Between a mower's side rail and its top cover, this panel closes part of the side and helps to carry the cover, about 25 kg with its hood. The rail's upper face is the datum: it is 25 mm wide, its inner edge is in line with the cover's edge, and it has captive M8 nuts 11 mm outboard of that edge, 237 mm apart. The cover's underside lies 145.5 mm above. The stretch to close runs from 58 mm ahead of the front nut to 166 mm behind the rear one. Cover and panels come off together for service, with the bolts reached from above. Rain and branches hit the panel. 300 a year are needed.

The load is light, so 2 mm DC01 is enough, and this soft sheet folds cleanly. The panel is 461 mm long and stands flush with the cover's edge. Its top edge is welded to the cover, so both lift off as one.

The foot folds outward 24 mm and lies on the rail. Folded inward, it would miss the rail and hide the bolts. Two 9 mm holes take M8 flange bolts, 11 mm from the panel's face. A flange 18 mm across then just clears the 2 mm bend radius.

The only work is one laser-cut blank and one fold, with no openings to seal against rain.

The model, in build123d:

```python
"""Left panel, in the machine's coordinates: X to its left, Y to the rear, Z up. The rail's upper face lies at Z = 368, its inner edge at X = 457."""

import math
from build123d import *

CLEAR = {3: 3.4, 4: 4.5, 5: 5.5, 6: 6.6, 8: 9, 10: 11, 12: 13.5, 20: 21}  # clearance holes
RAIL_Z = 368
TOP_Z = 516
TOP_T = 2.5
TOP_X = 457
SIDE_T, SIDE_Y, SIDE_FOOT, SIDE_BOLT_X, SIDE_BOLT_Y = 2, (-68, 393), 24, 468, (-10, 227)


def polar(r, degrees):
    return r * math.cos(math.radians(degrees)), r * math.sin(math.radians(degrees))


def fold(flat, a, b, t, *flanges, r=None):
    """Edge flanges (angle, length) on the corner line a-b. flat is a face of the sheet, with Z into the metal and the sheet left of a-b.
    A positive angle folds toward Z. Gives the last flange's plane: origin in the middle of its corner line, Y along the flange."""
    r = r or t
    for angle, length in flanges:
        start, end = flat.from_local_coords(a), flat.from_local_coords(b)
        span, along = (end - start).length, (end - start).normalized()
        out, sign = along.cross(flat.z_dir), math.copysign(1, angle)
        face_r, back_r = (r + t, r) if angle > 0 else (r, r + t)
        setback = face_r * math.tan(math.radians(abs(angle)) / 2)
        centre, way = Vector(-setback, sign * face_r), Vector(polar(1, angle))
        face, back = ([centre + Vector(polar(radius, angle * k - sign * 90)) for k in (0, 0.5, 1)] for radius in (face_r, back_r))
        profile = Plane(end, out, -along)
        with BuildSketch(profile) as corner:
            Rectangle(setback, t, align=(Align.MAX, Align.MIN))
        extrude(corner.sketch, span, dir=-along, mode=Mode.SUBTRACT)
        with BuildSketch(profile) as flange:
            with BuildLine():
                ThreePointArc(*face)
                Polyline(face[2], way * length, way * length + back[2] - face[2], back[2])
                ThreePointArc(*back)
                Line(back[0], face[0])
            make_face()
        extrude(flange.sketch, span, dir=-along)
        normal = flat.z_dir * way.X - out * way.Y
        flat, a, b = Plane((start + end) / 2, -along, normal), (span / 2, length), (-span / 2, length)
    return flat


def pierce(plane, d, points, depth):
    """Holes of diameter d, from the plane along its Z."""
    with BuildSketch(plane) as holes:
        with Locations(*points):
            Circle(d / 2)
    extrude(holes.sketch, depth, dir=plane.z_dir, mode=Mode.SUBTRACT)


outer, foot = Plane((TOP_X, 0, 0), (0, 0, 1), (-1, 0, 0)), RAIL_Z + SIDE_T  # X up, Y rearward
with BuildPart() as panel:
    with BuildSketch(outer):
        with Locations((foot, SIDE_Y[0])):
            Rectangle(TOP_Z - TOP_T - foot, SIDE_Y[1] - SIDE_Y[0], align=Align.MIN)
    extrude(amount=SIDE_T)
    fold(outer, (foot, SIDE_Y[1]), (foot, SIDE_Y[0]), SIDE_T, (-90, SIDE_FOOT))
    pierce(Plane.XY.offset(RAIL_Z), CLEAR[8], [(SIDE_BOLT_X, y) for y in SIDE_BOLT_Y], SIDE_T)

result = panel.part
```
